Rear wall of a chiller cabinet. Positions are (y, z) in mm from the middle of its lower edge, y to the left as seen on its outer face.

- Side panels: inner faces at y ±193.7. Their M4 screws come in sideways 8.3 behind the outer face, at z 22 and 242. The deck's come at z 461.5 and bring up to 150 N each.
- Base rim, 16 high, and shelf: M4 screws from outside at y 0 and ±140, z 8.5 and 231.8.
- Deck skirt: covers everything above z 454. The deck's underside is at 477.8.
- Drain valve, M16: (48, 142). Signal socket, M16: (100, 192).
- Snap-in C14 inlet, 27.4 × 20: (150, 192).
- Circuit board: press-in pillars for 4.2 holes at y 91 and 165, z 54 and 140.
- M4 earth studs: (178, 35) and (178, 163).

Warm air from a 172 mm fan leaves here below the shelf. Fingers must stay out. 2,000 a year.

This panel has over a hundred holes, so a turret punch suits it, followed by two folds on a brake. The sheet is 1.2 mm galvanised steel. It stands at the back and needs no paint, and bare zinc gives the earth studs good contact.

It is 466.5 mm high, so its top edge hides behind the skirt. An 18 mm flange on each side lies against the side panel. The flanges start 16.5 mm up to clear the base rim. Each has three extruded collars tapped M4, because 1.2 mm alone gives under two threads.

The air leaves through 90 slots of 7 × 36 mm, 227 cm² in all. That is close to the fan's own 232 cm². Their 7 mm width stops a 12 mm test finger. They fill the half away from valve, inlet and board, so the warm air doesn't blow out round the plugs.

The model, in CadQuery:

```python
"""Rear panel.

The origin is the middle of the outer face; x points into the cabinet, z up.
The frame of the case, used for the positions below, starts on the bench under
the middle of the cabinet: 13 below the panel's lower edge, from which the
brief measures z, and 213.3 inside its outer face.
"""

import math
import cadquery as cq

BOTH = (-1, 1)
T = 1.2
M4_CLEAR, COLLAR_H, FLANGE = 4.8, 1.2, 18
COVER_GAP = 0.4  # room for the powder coat and the scatter of the bends
DECK_W = 393
DECK_Z = 492
CASE_X, CASE_Y, FOOT_H, CASE_TOP = 213.3, DECK_W / 2 - T - COVER_GAP, 13, 479.5
CASE_H = CASE_TOP - FOOT_H
BASE_RIM = 16
VENT = 7
VENT_PITCH = 10
VENT_Z = 132
SLOT = 36
SLOT_PITCH = 40
TANK_H = 200
TANK_T = 1
SPACER_H = 2
LINER_T = 16
FOAM_T = 17
TANK_Z = DECK_Z - T - SPACER_H
LINER_Z = TANK_Z - TANK_H - TANK_T - LINER_T
SHELF_Z = LINER_Z - FOAM_T

# Positions on the panel are (y, z) in the frame of the case
REAR_Z = FOOT_H + CASE_H / 2
DRAIN_AT = (48, 155)
INLET_AT, SOCKET_AT = (150, 205), (100, 205)
REAR_SCREWS = [(y, z) for z in (21.5, SHELF_Z - 10) for y in (-140, 0, 140)]
COOLING_POSTS = [(128 + 37 * i, 110 + 43 * j) for i in BOTH for j in BOTH]
CASE_EARTH = [(178, z) for z in (176, 48)]

# Screws in the flanges are (x, z) in the frame of the case
SIDE_SCREWS = [(-205, 35), (-205, 255)]
DECK_SCREWS = [(-205, 474.5)]

half, low, high = CASE_Y - 3 * T, BASE_RIM + 0.5 - CASE_H / 2, CASE_H / 2

sheet = (
    cq.Workplane("YZ")
    .rect(2 * half, CASE_H)
    .extrude(T)
    .copyWorkplane(cq.Workplane("YZ", origin=(0, 0, -REAR_Z)))
    .pushPoints(REAR_SCREWS)
    .circle(M4_CLEAR / 2)
    .cutBlind(T)
    .pushPoints(COOLING_POSTS)
    .circle(4.2 / 2)
    .cutBlind(T)
    .pushPoints(CASE_EARTH)
    .circle(4 / 2)
    .cutBlind(T)
    .pushPoints([SOCKET_AT, DRAIN_AT])
    .circle(16.3 / 2)
    .cutBlind(T)
    .pushPoints([INLET_AT])
    .rect(27.4, 20)  # IEC 60320 C14 snap-in inlet
    .cutBlind(T)
    .center(-80, VENT_Z)
    .rarray(VENT_PITCH, SLOT_PITCH, 18, 5)
    .rect(VENT, SLOT)
    .cutBlind(T)
)

# A bend of inside radius T and its leg
r_out = 2 * T
c = math.sqrt(0.5)
flange = (
    cq.Workplane("XY", origin=(0, half, low))
    .moveTo(0, 0)
    .threePointArc((r_out - r_out * c, r_out * c), (r_out, r_out))
    .lineTo(FLANGE, r_out)
    .lineTo(FLANGE, T)
    .lineTo(r_out, T)
    .threePointArc((r_out - T * c, T * c), (T, 0))
    .close()
    .extrude(high - low)
)

# Extruded collars, tapped M4
screws = cq.Workplane("XZ", origin=(CASE_X, half, -REAR_Z)).pushPoints(SIDE_SCREWS + DECK_SCREWS)
collars = screws.circle((4 + T) / 2).extrude(-(T + COLLAR_H))
taps = screws.circle(4 / 2).extrude(-(T + COLLAR_H))
flange = flange.union(collars).cut(taps)

result = sheet.union(flange).union(flange.mirror("XZ"))
```
